Front half of the housing for a drone's tilting camera, 50,000 a year. The datum is the pitch axis, which runs along x; z is the line of sight. The bracket's inner faces stand at x ±12.2, and the camera turns 110° between them.

The camera module has a board 15.6 x 16.8 mm lying from z -3.5 to -2.5, with screw holes at y ±6.6, and a lens barrel 9.1 mm across that ends at z 14.1, with its glass bulging to z 15.4. The sensor's housing, 10 x 8.8 mm, stands between board and barrel up to z 2. A rear half meets this one at z 0; two 1.7 x 6 mm tapping screws come from behind through it and the board. On the +x side enters a 3 mm motor shaft with a flat 1 mm from its axis, on the -x side a hollow axle of 4.97 mm; they reach in to x ±8.4 and are bonded once they are in line. The motor gives up to 6 mN m. Keep the weight low, since the motor must hold it still.

Weight on a driven axis costs motor torque, so this is a moulded ABS shell with a 1.2 mm wall, which thins to 1.0 mm at the shoulder round the lens face. It is 23.4 mm wide, leaving 0.5 mm to the bracket at each side, and tapers toward the lens, which keeps its corners close to the axis as it turns.

Both axles belong to this half alone. If the seam split their seats, closing the housing could shift the axis. Ears therefore reach 4 mm behind the seam and make each seat a whole hole. The seats are 0.12 mm over size, to let the epoxy set with both axles in line, and a flat in one carries the motor's torque.

Two bosses end on the module's board at z -2.5, so the screws clamp board and rear half together. Short ribs, 1.2 mm thick, tie them to the wall. The lens passes a 9.4 mm hole that flares to 12 mm at the face, clear of the view.

Between each axle's seat and the lens face a plain side would be solid, 3.2 mm thick and 8 mm wide against a wall of 1.2 mm; it would sink, and carry needless weight. The slides that form the seats therefore also form a pocket there, at y ±2.8 and z 3.8 to 12 with its floor at x ±9.6. This leaves 1.2 to 1.4 mm under its floor and beside it and at most 1.7 mm ahead of it, and the two pockets save 0.13 g. Between pocket and seat stand 1.3 mm at the hollow axle but 2.8 mm at the motor shaft's flat, which may still sink a little, hidden by the bracket. The screw bosses stay solid beyond z 2.1, up to 3.9 mm thick, and will sink, as a 1.35 mm core pin is too slender to go much deeper. The mould therefore has a fine texture outside to mask their sink; the sides' draft of over 1.7° lets it release.

CAD program (build123d, mm):

```python
"""Camera front. z is the line of sight, from the pitch axis."""

import math
from build123d import *

THIN = 1.2
DRAFT = 1.0
SIDE_DRAFT = 0.6
SMALL_PILOT = 1.35
SMALL_BOSS = 3.8
SMALL_DEPTH = 5.6
PITCH_SHAFT_D = 3
PITCH_FLAT = 1
GLUE_PLAY = 0.12  # in the moulded seats of the pitch axis, which are bonded with epoxy once it is in line
AXLE_BEARING = (5, 8, 2.5)
CAMERA_HUB_X = 8.4
AXLE_D = AXLE_BEARING[0] - 0.03
CAMERA_PLAN = [(11.7, -10, 4.5), (11.7, 10, 4.5)]
CAMERA_NOSE = [(0, 0), (6.5, 0.2), (14.6, 2.5), (15.5, 3.3)]
LENS_D, SENSOR_Z, CAMERA_SCREW_Y, CAMERA_HUB = 10, -3.5, 6.6, 4
CUT, KEEP = Mode.SUBTRACT, Mode.INTERSECT


def tan(degrees):
    return math.tan(math.radians(degrees))


def both(half):
    """A whole outline from its half at +x."""
    return [*half, *((-c[0], *c[1:]) for c in reversed(half) if c[0])]


def oblong(x0, x1, y0, y1, *radius):
    return [(x0, y0, *radius), (x1, y0, *radius), (x1, y1, *radius), (x0, y1, *radius)]


def outline(corners, z=0.0, inset=0.0):
    """The outline at height z, moved inward by inset, with its corners rounded."""
    points, ends, edges = [Vector(c[0], c[1], z) for c in corners], [], []
    for i, corner in enumerate(corners):
        a, b = (points[i] - points[i - 1]).normalized(), (points[(i + 1) % len(points)] - points[i]).normalized()
        left_a, left_b, turn = Vector(-a.Y, a.X), Vector(-b.Y, b.X), math.atan2(a.cross(b).Z, a.dot(b))
        tip, hand = points[i] + (left_a + left_b) * (inset / (1 + a.dot(b))), math.copysign(1, turn)
        if len(corner) < 3:
            ends.append((tip,))
            continue
        radius = max(corner[2] - hand * inset, 0.3)
        run = radius * math.tan(abs(turn) / 2)
        centre = tip - a * run + left_a * (hand * radius)
        ends.append((tip - a * run, centre + (tip - centre).normalized() * radius, tip + b * run))
    for here, there in zip(ends, ends[1:] + ends[:1]):
        edges += [Edge.make_three_point_arc(*here)] if len(here) == 3 else []
        edges.append(Edge.make_line(here[-1], there[0]))
    return Wire(edges)


def tower(corners, *levels):
    """A solid through the outline at several (z, inset)."""
    return Solid.make_loft([outline(corners, *level) for level in sorted(levels)], ruled=True)


def drafted(corners, z0, z1, inset=0.0, draft=DRAFT):
    """An extrusion from z0 that narrows toward z1; with a negative draft it widens."""
    return tower(corners, (z0, inset), (z1, inset + abs(z1 - z0) * tan(draft)))


def plate(corners, z0, z1, inset=0.0):
    return Solid.extrude(Face(outline(corners, z0, inset)), (0, 0, z1 - z0))


def rod(x, y, z0, z1, d, draft=0.0):
    """A round of diameter d at z0 that narrows toward z1; with a negative draft it widens."""
    base, length = Plane((x, y, z0), x_dir=(1, 0, 0), z_dir=(0, 0, z1 - z0)), abs(z1 - z0)
    return Solid.make_cone(d / 2, d / 2 - length * tan(draft), length, base) if draft else Solid.make_cylinder(d / 2, length, base)


def lathed(points, at=Plane.XY):
    """A profile of (radius, height), turned about the plane's normal."""
    return at * Solid.revolve(Face(Wire.make_polygon([(r, 0, z) for r, z in points])), 360, Axis.Z)


def mirrored(*solids):
    return [*solids, *(s.mirror(Plane.YZ) for s in solids)]


X_WAY = Plane.YZ


def camera_form(levels, inset=0.0):
    way = math.copysign(1, levels[-1][0])
    inner = [(z - way * inset * share, gap + inset * (1 - 0.55 * share)) for (z, gap), share in zip(levels, (1, 0, 0.45, 1))]
    inner[0] = (-way * inset, inset)
    return tower(both(CAMERA_PLAN), *inner)


def camera_axles(reach=13.0):
    """The seats of the pitch motor's flatted shaft on one side and of the hollow axle on the other."""
    shaft, axle = (X_WAY * rod(0, 0, side * (CAMERA_HUB_X - 0.5), side * reach, d + GLUE_PLAY) for side, d in ((1, PITCH_SHAFT_D), (-1, AXLE_D)))
    return [shaft - plate(oblong(0, 2 * reach, -3, 3), PITCH_FLAT + GLUE_PLAY / 2, 3), axle]


def camera_ears(grow=0.0):
    """They close the axles' seats behind the seam, and locate the back."""
    return mirrored(drafted(oblong(CAMERA_HUB_X, CAMERA_PLAN[0][0] + 5 * grow, -CAMERA_HUB, CAMERA_HUB, 0.4), 0, -CAMERA_HUB - grow, -grow, 2.5))


def camera_pockets():
    """They core the sides ahead of the axles' seats, and are formed by the same slides."""
    return mirrored(X_WAY * drafted(oblong(THIN - CAMERA_HUB, CAMERA_HUB - THIN, 3.8, 12, 0.4), 12, CAMERA_HUB_X + THIN))


nose = CAMERA_NOSE[-1][0]
with BuildPart() as inner:
    add([*mirrored(drafted(oblong(CAMERA_HUB_X, 11, -CAMERA_HUB, CAMERA_HUB), 0, nose, 0, -SIDE_DRAFT)), *(rod(0, side * CAMERA_SCREW_Y, SENSOR_Z + 1, nose, SMALL_BOSS - 0.2, -SIDE_DRAFT) for side in (1, -1))])
    add([drafted(oblong(-0.6, 0.6, *sorted((side * CAMERA_SCREW_Y, side * 10))), 0, nose, 0, -SIDE_DRAFT) for side in (1, -1)])
    add(camera_form(CAMERA_NOSE, 0.5) + plate(oblong(-3, 3, -9, 9), -4, 0), mode=KEEP)
with BuildPart() as front:
    add(camera_form(CAMERA_NOSE))
    add(camera_form(CAMERA_NOSE, THIN), mode=CUT)
    add([inner.part, *camera_ears()])
    add([rod(0, 0, 0, nose, LENS_D - 0.6), lathed([(0, nose - 0.7), (LENS_D / 2, nose - 0.7), (LENS_D / 2 + 1, nose), (0, nose)]), *camera_axles(), *camera_pockets()], mode=CUT)
    add([rod(0, side * CAMERA_SCREW_Y, SENSOR_Z, SENSOR_Z + SMALL_DEPTH, SMALL_PILOT) for side in (1, -1)], mode=CUT)  # solid beyond: a fine texture outside masks the sink

result = front.part
```
